A clear canopy over a crawler's camera wiring needs its upright end panel. The panel stands on a flat floor 400 mm wide. From the floor's top, its vertical side edges are 52 mm high, where it meets the two side panels at right angles. Its level top edge is 97 mm up and 285 mm long, and a panel that slopes 48° from the horizontal starts there. Between top edge and side edges it meets two corner panels, which also slope 48° and face diagonally outward. Inside, two upright gussets 8 mm thick are bonded on, 80 mm either side of the middle. The floor is screwed to their feet, and comes off to reach the wiring. People must see lamps and leads through it. It takes splashes, sun and the knocks of being lifted off by hand. Make four a year.

Knocks in handling rule out brittle acrylic, so the panel is clear polycarbonate, 3 mm thick. Plain polycarbonate yellows and turns brittle in the sun, so I take sheet with a UV-protected face, and that face goes outside. It has six edges: the floor, two sides, the top, and two slanting edges to the corner panels.

I cut it flat from sheet and cement it to the neighbouring panels and the gussets, but not to the floor, which must come off. Butt joints on 3 mm sheet would leave steps outside and thin lines of cement, so every edge that meets another panel is mitred at half the angle through which the surface turns there. That is 45° at the side panels, 21° at the sloping top panel and about 29° at the corner panels. The outer faces then meet in clean lines, and the mitre gives the cement more width. The bottom edge stays square, because it stands on the floor.

The panel has no holes. Nothing is screwed to it, and holes would start cracks and let splashes in.

CAD program (CadQuery, mm):

```python
"""End wall, drawn lying flat: y is up and z points out of the canopy.

The origin is the middle of the outer face's bottom edge, on the floor's top. The heights among the constants
count from the ground, where the floor's top is at SKIRT_Z.
"""

import math
import cadquery as cq

HALF_W = 200
HOOD_TOP = 552
PANE_T, SLOPE, SKIRT_TOP, CORNER_TIP = 3, 48, 652, 607
SKIRT_Z = HOOD_TOP + PANE_T


def pane_outline(depth):
    """The pane's corners at that depth under its outer face, where it meets its neighbours in a mitre."""
    sin, cos = math.sin(math.radians(SLOPE)), math.cos(math.radians(SLOPE))
    side = HALF_W - depth
    tip = CORNER_TIP - SKIRT_Z + depth * (math.sqrt(2) * sin - 1) / cos
    top = SKIRT_TOP - SKIRT_Z + depth * (sin - 1) / cos
    top_x = HALF_W + depth - math.sqrt(2) * ((SKIRT_TOP - CORNER_TIP) * cos / sin + depth)
    return [(-side, 0), (-side, tip), (-top_x, top), (top_x, top), (side, tip), (side, 0)]


result = (
    cq.Workplane("XY")
    .workplane(offset=-PANE_T)
    .polyline(pane_outline(PANE_T))
    .close()
    .workplane(offset=PANE_T)
    .polyline(pane_outline(0))
    .close()
    .loft(ruled=True)
)
```
